Design the plate that holds the upper ends of two upright hinge pins, for arms that fold back or swing out sideways on a robot's lift.

The pins have 10 mm shoulders and stand 342 mm apart; call the line between them zero. A supporting plate, 296 mm long and 8 mm thick, stands below on edge, between 23 and 31 mm ahead of the line, and can be welded. A lead screw rises through the middle, 5 mm ahead of the line, with an 18 mm washer on its tip that must pass freely. Under each pin's head, on top of this part, lies a 20 mm washer.

Each loaded arm pulls its pin with up to 640 N rearward when folded, and 330 N outward with 310 N rearward when open. The pins must stand true to holes in plates below after welding. People reach over this part with bare hands. One a year.

One plate across both pins pays off when the arms are open: the two outward pulls of 330 N cancel within it. At the narrowest place, beside the screw's hole, 24 mm of width is left. In 6 mm plate that is 2.3 MPa on average. Folded, the arms pull in the plate's own plane, where it is stiffest, and each 10 x 6 mm bearing face sees 11 MPa. The same pulls bend the plate's ends rearward, and this loads it most. Even if the support held it only at the middle, 640 N at 171 mm would make 109 N m there. The two strips beside the hole, 15 and 9 mm wide, have a section modulus of 1900 mm³, so they would see 58 MPa. 6061-T6 softened by welding yields at about 105 MPa, so it holds.

The hole for the lead screw is 28 mm, 5 mm clear of the washer all round. Round each pin the plate keeps an 18 mm radius, enough under the 20 mm washer. The front strip reaches 34 mm ahead of the line, past the support, so there is an edge to weld along on both sides.

The outline is laser cut from 6061-T6. The pin holes are reamed to 10 mm after welding, in line with the plates below. The edges of the outline have a 0.4 mm chamfer for the hands.

The part in FreeCAD (millimetres):

```python
"""Top plate. Holds the upper ends of both arm pivots; its origin lies midway between them."""

import FreeCAD as App
import Part
from FreeCAD import Vector

SIDES = (-1, 1)
LEAD_IN = 0.4  # chamfer at the mouth of each pin hole
EDGE_BREAK = 0.4  # chamfer on the cut edges that a hand meets, on pieces too long for the tumbler
PIVOT_Y, PIVOT_D = 65, 10
PLATE_T = 6
CAP_FRONT, CAP_BACK, CAP_W, LUG, CAP_HOLE = 36, 53, 390, 18, 28
HINGE_X = 171
HINGE_Y = 70


def seat_hole(shape, mouth, diameter):
    """A bore with a lead-in at its mouth."""
    bore = Part.makeCylinder(diameter / 2, PLATE_T + 2, mouth - Vector(0, 0, PLATE_T + 1))
    lead_in = Part.makeCone(
        diameter / 2 - LEAD_IN, diameter / 2 + LEAD_IN, 2 * LEAD_IN, mouth - Vector(0, 0, 2 * LEAD_IN)
    )
    return shape.cut(bore).cut(lead_in)


def upright_edges(shape):
    return [e for e in shape.Edges if abs(e.CenterOfMass.z - PLATE_T / 2) < 0.01]


def top_plate_blank():
    front, back = CAP_FRONT - HINGE_Y, CAP_BACK - HINGE_Y
    side = HINGE_X + LUG
    corners = [
        (-CAP_W / 2, front),
        (CAP_W / 2, front),
        (CAP_W / 2, back),
        (side, back),
        (side, LUG),
        (-side, LUG),
        (-side, back),
        (-CAP_W / 2, back),
    ]
    outline = Part.makePolygon([Vector(x, y, 0) for x, y in corners + corners[:1]])
    blank = Part.Face(outline).extrude(Vector(0, 0, PLATE_T))
    # round the lugs about the hinge pins
    blank = blank.makeFillet(LUG, [e for e in upright_edges(blank) if e.CenterOfMass.y > LUG - 0.01])
    blank = blank.makeFillet(2, [e for e in upright_edges(blank) if e.CenterOfMass.y < back + 0.01])
    # clears the lead screw
    return blank.cut(Part.makeCylinder(CAP_HOLE / 2, PLATE_T + 2, Vector(0, PIVOT_Y - HINGE_Y, -1)))


plate = top_plate_blank()
plate = plate.makeChamfer(EDGE_BREAK, [e for e in plate.Edges if abs(e.CenterOfMass.z - PLATE_T / 2) > 1])
for side in SIDES:
    # reamed in line with the hinge plates once the platform is welded
    plate = seat_hole(plate, Vector(side * HINGE_X, 0, PLATE_T), PIVOT_D)

result = plate
Part.show(result)
```
